- Moving half of a folding drone arm's hinge; it holds the arm tube and gives the latch something to lock on.
- Datum: pivot axis, x along the arm.
- Pivot: 3.96 mm. It spans two fixed cheeks, 15 mm apart inside and 21 mm outside.
- Locked, the arm rises 5° and butts on the cheeks' ends at x = 4.5. Folded 95° down, it lands on their undersides, 4.5 mm from the pivot.
- Latch: a sprung 5 mm roller across the hinge, 14.6 mm long. It is a sleeve on a 3 mm pin that slides in level slots in the cheeks, all greased (friction 0.1 to 0.15). Locked, its centre is 8 mm inboard of the pivot and 9.5 mm above it, measured level. It can travel 3 mm further out and 4.8 mm in, and must snap over by itself when the arm is raised.
- Tube: 16 h9, axis at z = 2, end at x = 10, with an upright 2.55 mm hole 6 mm from its end. An M2.5 bolt with a lock nut goes through tube and socket there, tightened to 0.15 N m beyond the nut's drag.
- Motor wires enter the tube past the pivot.
- Loads: 2.8 N m up, 6.9 N m down, drops onto the stop.
- 2,400 a year.

Most of this part is round about the tube, so it is turned from 6061-T6 bar; the lugs and collar are then milled. The wedge and the pivot bore share one set-up, because their distance sets the lock.

Each lug is 3.4 mm thick and ends in a tail under the roller. The tail's top slopes 7° to the level when locked, so the spring drives the roller up it and removes play. There are 3 mm of flat behind the home position for tolerances in making, and the slope runs on past it for wear. The tail's rounded back pushes the roller aside as the arm comes up.

The collar's face at x = 4.5 takes thrust. Below the tube's axis the collar is square, so a dropped arm lands on flats instead of a curve.

The tube sits 18 mm deep in a 16 mm H7 bore with a 1.25 mm wall, thin enough for the cross bolt to close it on the tube. That bolt also limits roll, but its play in the 2.55 mm holes leaves up to 1.2° each way, so the arm is lined up before the bolt is tightened. An 8 mm gap between the lugs admits the wires.

The part in build123d (millimetres):

```python
"""Hinge socket."""

from math import cos, radians, sin, tan
from build123d import *

DIHEDRAL = 5                    # the locked arms rise outward
TUBE_D = 16
EDGE = 0.3                      # chamfers and lead-ins
PIVOT_D = 4
SHOULDER = 4.5                  # pivot to the cheeks' end and underside, the two stops
CHEEK_IN = 7.5
LATCH_X = -8
LATCH_Z = 9.5
WEDGE = 7                       # slope of the tails under the sleeve; greased, the latch locks itself up to 9 degrees
LATCH_BITE = 3
SLEEVE_D = 5
TUBE_RISE = 2                   # the tube's axis over the pivot
SOCKET_D, SOCKET_BEAD, SOCKET_WAY = 18.5, 19.5, 12
SOCKET_BORE = TUBE_D            # H7: the h9 tube slides in, and the arm bolt springs the socket shut on it
SOCKET_WAY_FROM, SOCKET_COLLAR, SOCKET_SEAT, SOCKET_BOLT, SOCKET_BEAD_FROM, SOCKET_MOUTH = 7, 9, 10, 16, 25, 28
ARM_BOLT_HOLE = 2.55            # the M2.5 bolt is a cross pin in socket and tube; its play lets the arm roll 0.5 degrees each way with the thickest standard thread (2.48), 1.2 with the thinnest (2.38)
HEEL_DROP, HEEL_CORNER = 10, 2.5    # the collar is square below the tube's axis, where the folded arm lands on the cheeks
LUG_OUT, LUG_IN, LUG_GAP_END, LUG_BOTTOM = CHEEK_IN - 0.1, 4, 8, -4.2
RAMP_FOOT, RAMP_ROUND, TAIL_ROUND, TAIL_CREST = -5.3, 3, 0.4, -2
TAIL_SLOPE = radians(WEDGE - DIHEDRAL)
TAIL_X = LATCH_X * cos(radians(DIHEDRAL)) + LATCH_Z * sin(radians(DIHEDRAL)) + SLEEVE_D / 2 * sin(TAIL_SLOPE)     # where the sleeve bears
TAIL_Z = LATCH_Z * cos(radians(DIHEDRAL)) - LATCH_X * sin(radians(DIHEDRAL)) - SLEEVE_D / 2 * cos(TAIL_SLOPE)
TAIL_TIP = TAIL_X - LATCH_BITE - 1.5 * TAIL_ROUND
TAIL_TOP = TAIL_Z + (TAIL_CREST - TAIL_X) * tan(TAIL_SLOPE)


def lug_profile():
    """Side outline of a lug: its tail is the wedge under the latch sleeve, and its back is the ramp that pushes the latch aside."""
    tip = (TAIL_TIP, TAIL_Z + (TAIL_TIP - TAIL_X) * tan(TAIL_SLOPE))
    with BuildSketch(mode=Mode.PRIVATE) as profile:
        Polygon((RAMP_FOOT, LUG_BOTTOM), (SHOULDER, LUG_BOTTOM), (SHOULDER, TAIL_TOP), (TAIL_CREST, TAIL_TOP), tip, align=None)
        fillet(profile.vertices().sort_by(Axis.X)[1], RAMP_ROUND)
        fillet(profile.vertices().sort_by(Axis.X)[0], TAIL_ROUND)
    return profile.sketch


def collar_outline():
    """The socket's collar about the tube's axis: round above, square below."""
    half = SOCKET_BEAD / 2
    with BuildSketch(mode=Mode.PRIVATE) as outline:
        with BuildLine():
            Polyline((-half, 0), (-half, -HEEL_DROP), (half, -HEEL_DROP), (half, 0))
            ThreePointArc((half, 0), (0, half), (-half, 0))
        make_face()
        fillet(outline.vertices().group_by(Axis.Y)[0], HEEL_CORNER)
    return outline.sketch


profile, collar = lug_profile(), collar_outline()
bead, wall, bore, way = SOCKET_BEAD / 2, SOCKET_D / 2, SOCKET_BORE / 2, SOCKET_WAY / 2
step = bead - wall
with BuildPart() as socket:
    with BuildSketch(Plane((SHOULDER, 0, TUBE_RISE), (0, 1, 0), (1, 0, 0))):
        add(collar)
    extrude(amount=SOCKET_COLLAR - SHOULDER)
    with BuildSketch(Plane.XY.offset(TUBE_RISE)):
        Polygon((SOCKET_COLLAR, 0), (SOCKET_MOUTH, 0), (SOCKET_MOUTH, bead - EDGE), (SOCKET_MOUTH - EDGE, bead), (SOCKET_BEAD_FROM, bead),
                (SOCKET_BEAD_FROM - 2 * step, wall), (SOCKET_COLLAR + step, wall), (SOCKET_COLLAR, bead), align=None)
    revolve(axis=Axis((0, 0, TUBE_RISE), (1, 0, 0)))
    # the tube's seat, and the way for the wires behind it
    with BuildSketch(Plane.XY.offset(TUBE_RISE)):
        Polygon((SOCKET_WAY_FROM, 0), (SOCKET_MOUTH, 0), (SOCKET_MOUTH, bore + EDGE), (SOCKET_MOUTH - EDGE, bore), (SOCKET_SEAT, bore),
                (SOCKET_SEAT, way), (SOCKET_WAY_FROM, way), align=None)
    revolve(axis=Axis((0, 0, TUBE_RISE), (1, 0, 0)), mode=Mode.SUBTRACT)
    with BuildSketch(Plane.XZ):
        add(profile)
        Circle(PIVOT_D / 2, mode=Mode.SUBTRACT)
    extrude(amount=LUG_OUT, both=True)
    chamfer([edge for edge in socket.edges().filter_by(GeomType.CIRCLE) if abs(edge.radius - PIVOT_D / 2) < 1e-6], EDGE)
    # the gap between the lugs lets the wires into the bore
    with Locations((LUG_GAP_END, 0, TUBE_RISE)):
        Box(LUG_GAP_END - TAIL_TIP, 2 * LUG_IN, 2 * SOCKET_BEAD, align=(Align.MAX, Align.CENTER, Align.CENTER), mode=Mode.SUBTRACT)
    with Locations((SOCKET_BOLT, 0, TUBE_RISE)):
        Cylinder(ARM_BOLT_HOLE / 2, SOCKET_BEAD, mode=Mode.SUBTRACT)

result = socket.part
```
